We need a plain bearing for a hardened, ground rod of 40 mm diameter that keeps a press ram from twisting. Its seat is a 48 mm bore, 40 mm deep to a shoulder, in a steel sleeve with 6 mm of wall. It must hold in that seat without screws. The rod presses sideways with up to 2.7 kN. The ram slides along it at 50 mm/s, 130 mm per full stroke, thousands of times a day. Play on the rod should be about 0.05 mm once fitted: more would show as an angle error at the tool. Quantity: 30 a year.

I use the full 40 mm of the seat, so the pressure is 2,700 / (40 × 40) = 1.7 MPa. That is light for phosphor bronze, which runs well on a hardened rod as long as it is greased. The bush has no groove or feed for grease, so the rod must be greased by hand, before the first run and then weekly. Run dry, the bush would soon wear past its play.

The fit is the real design. The outside is 48.08 mm, so it presses into the 48 mm seat with 0.08 mm of interference. The sleeve's 6 mm wall stretches as the bush shrinks: with 205 GPa for steel and 110 GPa for bronze, the fit presses at about 23 MPa and squeezes the bore by about 0.056 mm. So the bore is turned to 40.105 mm, for about 40.05 mm when fitted. A bore of 40.12 mm would be 40.064 mm when fitted, which is 0.014 mm too loose. With so little between them, the first one is to be measured.

Outside and bore are turned from hollow bar in one chucking, so they run true to each other. Then the bush is parted off and faced. Chamfers of 0.3 mm at all edges help it start in the seat and keep it from scraping the rod.

The part in FreeCAD (millimetres):

```python
"""Guide bush."""

import FreeCAD as App
import Part
from FreeCAD import Vector

GUIDE_D = 40
BUSH_D = 48
BUSH_L = 40


def turned(*corners):
    """A section (diameter, z) for revolving about z; a third number chamfers that corner."""
    points = []
    for i, c in enumerate(corners):
        corner = Vector(c[0] / 2, 0, c[1])
        if len(c) > 2:
            for n in (corners[i - 1], corners[(i + 1) % len(corners)]):
                along = Vector(n[0] / 2, 0, n[1]) - corner
                points.append(corner + along * (c[2] / along.Length))
        else:
            points.append(corner)
    return Part.Face(Part.makePolygon(points + points[:1]))


def spin(*corners):
    return turned(*corners).revolve(Vector(0, 0, 0), Vector(0, 0, 1), 360)


inside = GUIDE_D + 0.105  # pressing closes the bore by 0.056, to 0.05 of play
outside = BUSH_D + 0.08
width = BUSH_L

result = spin((inside, 0, 0.3), (outside, 0, 0.3), (outside, width, 0.3), (inside, width, 0.3))
Part.show(result)
```
